A rover's wheel motor sticks out from a flat mounting plate, under the body. This part shields its first half from dust and stones; a cap covers the rest. Lengths are from the plate, along the motor's axis.

- The gearhead is 42 mm across and 45 long. Behind it the motor is 40 mm across.
- The cap's rim is at 53 mm, 60 mm outside and 55 inside. A ledge inside it, with a 50 mm opening, lies at 59 mm and must be stopped there.
- A foam ring seals the joint in front of the rim and is to be held at 2 mm.
- Two long M4 screws run from the cap into the plate, opposite each other on a 48 mm circle, and clamp everything.
- A frame post ends 33 mm above the axis.
- The motor's case may reach 60 °C.
- Twenty a year.

The cover carries only the clamping of two screws and an occasional stone, so a printed PETG tube is enough; it stands the 60 °C. It is 60 mm across, flush with the cap and 3 mm below the post, with a 2.5 mm wall.

At the plate a 6 mm thick flange has a bore of 42.4 mm, which centres the tube on the gearhead. The outer shell ends at 51 mm, so 2 mm remain for the foam. A spigot of 54.7 mm goes on into the cap and meets its ledge at 59 mm. Plastic stops plastic there, and the screws can't crush the seal.

The spigot is narrower than the shell, so the inside tapers from 55 to 50 mm over 3 mm to keep its wall. Printed standing on the flange, that taper needs no support. Two radial slots, 4.5 mm wide, let the screws pass through flange and spigot.

The model, in CadQuery:

```python
"""Motor tube. z = 0 lies on the mounting plate; the tube runs along the motor, toward -z."""

import cadquery as cq

CLEAR = {2.2: 2.5, 2.5: 2.8, 3: 3.4, 4: 4.5, 5: 5.5}  # clearance holes
LEAD_IN = 0.5
POD_D = 60
TUBE_L = 51
POD_SEAM = 2
COVER_PCD = 48
COVER_ANGLE = 20
TUBE_PILOT_D, TUBE_PILOT_L, TUBE_BORE = 42.4, 6, 50
CAP_WALL = 2.5
CAP_END = 2
CAP_LAP = 6
CAP_PLAY = 0.3


def section(points):
    """A half section (radius, z), to revolve about z."""
    return cq.Workplane("XZ").polyline(points).close()


TUBE_SPIGOT_D = POD_D - 2 * CAP_WALL - CAP_PLAY

outer, room, spigot, bore, end, c = POD_D / 2, POD_D / 2 - CAP_WALL, TUBE_SPIGOT_D / 2, TUBE_BORE / 2, -TUBE_L - POD_SEAM - CAP_LAP, LEAD_IN
part = section([(TUBE_PILOT_D / 2, -c), (TUBE_PILOT_D / 2, -TUBE_PILOT_L), (room, -TUBE_PILOT_L), (room, 2 * CAP_WALL - TUBE_L), (bore, CAP_END - TUBE_L),
                (bore, end), (spigot - c, end), (spigot, end + c), (spigot, -TUBE_L), (outer, -TUBE_L), (outer, 0), (TUBE_PILOT_D / 2 + c, 0)]).revolve(360, (0, 0), (0, 1))
slots = (
    cq.Workplane("XY")
    .polarArray(COVER_PCD / 2 - 2, COVER_ANGLE, 360, 2)
    .slot2D(4 + CLEAR[4], CLEAR[4])
    .extrude(end)
)

result = part.cut(slots)
```
